Two lead-acid batteries of 10.4 kg, each 195 mm across the rover and 130 mm along it, stand one behind the other in the base and must not slide when it brakes on a slope, which can push them fore and aft with up to 1 g. The tray lies on a flat floor between two bars whose faces are 148 mm ahead of and behind its middle; from that middle the batteries' centres are 65.5 mm fore and aft, and M5 screws come up through the floor into 10 mm clamp posts at 105 mm to each side of both centres. A 2 mm rubber mat goes under the batteries and about 3 mm of soft foam beyond their outer faces, and ten trays a year are wanted.

The posts already stand beside the batteries and hold them sideways, so the tray needs walls only at front and rear. That makes it a simple U with two bends.

The batteries take up 261 mm. With 3 mm for foam at each end and 2 mm walls, the U is 271 mm over its flanges, well inside the 296 mm between the bars. It is 232 mm wide, so the post holes keep 8 mm of metal to the edge.

The flanges are 25 mm high and reach 21 mm up the batteries above the mat. If both batteries push with 1 g, 204 N, right at a flange's top edge, the bend sees 204 × 23 / 155 = 30 MPa. 5052-H32 bears that and bends cleanly at a 2 mm radius. Four 5.5 mm holes let the post screws clamp the tray to the floor.

The part in FreeCAD (millimetres):

```python
"""Battery tray."""

import FreeCAD as App
import Part
from FreeCAD import Vector

CLEAR = {2: 2.4, 3: 3.4, 4: 4.5, 5: 5.5, 6: 6.6, 8: 9, 10: 11}
BATTERY_Y = 65.5
SHEET_T = 2
BEND_R = 2
BATTERY_TRAY = (232, 271, 25)
POST_X = 105


def holes(shape, points, z, d, depth):
    """Holes that start at the level z and go down, or up if depth is negative."""
    base = min(z, z - depth)
    return shape.cut([Part.makeCylinder(d / 2, abs(depth), Vector(x, y, base)) for x, y in points])


def rounded_block(length, width, z, top, radius):
    """A block along y from z to top, with its two long bottom edges rounded."""
    block = Part.makeBox(width, length, top - z, Vector(-width / 2, -length / 2, z))
    edges = [e for e in block.Edges
             if abs(e.CenterOfMass.z - z) < 1e-3 and abs(e.CenterOfMass.x) > width / 4]
    return block.makeFillet(radius, edges)


def channel(length, width, height):
    """A sheet bent to a U, across x, with its underside on z = 0."""
    outer = rounded_block(length, width, 0, height, BEND_R + SHEET_T)
    inner = rounded_block(length, width - 2 * SHEET_T, SHEET_T, height, BEND_R)
    return outer.cut(inner)


POST_HOLES = [(sx * POST_X, sy * BATTERY_Y) for sy in (-1, 1) for sx in (-1, 1)]
TRAY_HOLES = [(y, x) for x, y in POST_HOLES]

tray = channel(*BATTERY_TRAY)
tray = holes(tray, TRAY_HOLES, SHEET_T, CLEAR[5], SHEET_T)

result = tray.removeSplitter()
Part.show(result)
```
